- The fixed half of a hinge at the rear of a drone's round battery lid. The lid swings up by 110°.
- Datum: top of the hull's rim ring, on its centre line; y runs rearward from the hull's axis, z up.
- Hinge pin: steel, 3 x 35, across the hull at y 187, z 5.2. It must stay fixed in this part.
- Moving leaf: 17.8 wide, centred, with a knuckle of radius 3 round the pin and its underside at z 2.2. Two screw heads of 4.7 hang 1.4 below it at x ±4.5, y 173.
- Rim ring: anodised aluminium, radius 178.5, with M2.5 threads at x ±13.25, y 173.
- A gasket fills the rim up to radius 168.
- Load: at most the lid latch's pull, 43 N.
- Outdoors; 200 a year.

The pin lies outside the rim, so the base must reach out past the ring while its screws stay on it. I mill it from flat bar in C360 brass, which cuts cleanly and doesn't rust. In the wet, though, brass makes a plain steel pin or screw rust faster, and eats into the aluminium ring wherever its anodising is scratched. So the pin and the two M2.5 screws must be of stainless steel, and the base must be bedded on the ring in a thin coat of sealant.

It is a U-shaped plate, 35 wide and 2 thick. The front edge at y 168.5 stays clear of the gasket. A notch 18.4 wide runs back to y 181.5 and gives the leaf's screw heads their room. Behind it a bridge joins the two wings and passes 0.2 under the leaf's knuckle.

Two square knuckles, 8.5 wide, stand 18 apart and leave the leaf 0.1 a side. Both are drilled and reamed in one pass to 2.98, so they line up and grip the 3 mm pin. The wings have 2.9 holes for the ring's M2.5 screws.

The model, in CadQuery:

```python
"""Hinge base. The fixed leaf, outside the gasket; the lid's leaf lies between its wings."""

import cadquery as cq

CLEAR = {2: 2.4, 2.2: 2.6, 2.5: 2.9, 3: 3.4, 4: 4.5, 5: 5.3}  # clearance holes
HINGE_Y, HINGE_Z = 187, 5.2  # its axis, over the rim
HINGE_W, HINGE_LEAF_W, HINGE_T, HINGE_ROOT, HINGE_SCREW_Y = 35, 18, 2, 168.5, 173
HINGE_PIN_D = 3
KNUCKLE_R = 3

HULL_HINGE_SCREWS = [(side * (HINGE_W + HINGE_LEAF_W) / 4, HINGE_SCREW_Y) for side in (-1, 1)]


def hinge_plate():
    notch = (
        cq.Workplane("XY", origin=(0, HINGE_ROOT, 0))
        .box(HINGE_LEAF_W + 0.4, 26, HINGE_T, centered=(True, True, False))
        .edges("|Z")
        .fillet(2.5)
    )
    screw_holes = (
        cq.Workplane("XY")
        .pushPoints(HULL_HINGE_SCREWS)
        .circle(CLEAR[2.5] / 2)
        .extrude(HINGE_T)
    )
    return (
        cq.Workplane("XY", origin=(0, HINGE_ROOT, 0))
        .box(HINGE_W, HINGE_Y + 6 - HINGE_ROOT, HINGE_T, centered=(True, False, False))
        .edges("|Z")
        .fillet(2)
        .cut(notch)
        .cut(screw_holes)
    )


knuckles = (
    cq.Workplane("XY", origin=(0, 0, HINGE_T))
    .pushPoints([(x, HINGE_Y) for x, _ in HULL_HINGE_SCREWS])
    .box(
        (HINGE_W - HINGE_LEAF_W) / 2,
        2 * KNUCKLE_R,
        HINGE_Z + KNUCKLE_R - HINGE_T,
        centered=(True, True, False),
    )
)
pin = (
    cq.Workplane("YZ", origin=(0, HINGE_Y, HINGE_Z))
    .circle(HINGE_PIN_D / 2 - 0.01)
    .extrude(HINGE_W / 2, both=True)
)

result = hinge_plate().union(knuckles).cut(pin)
```
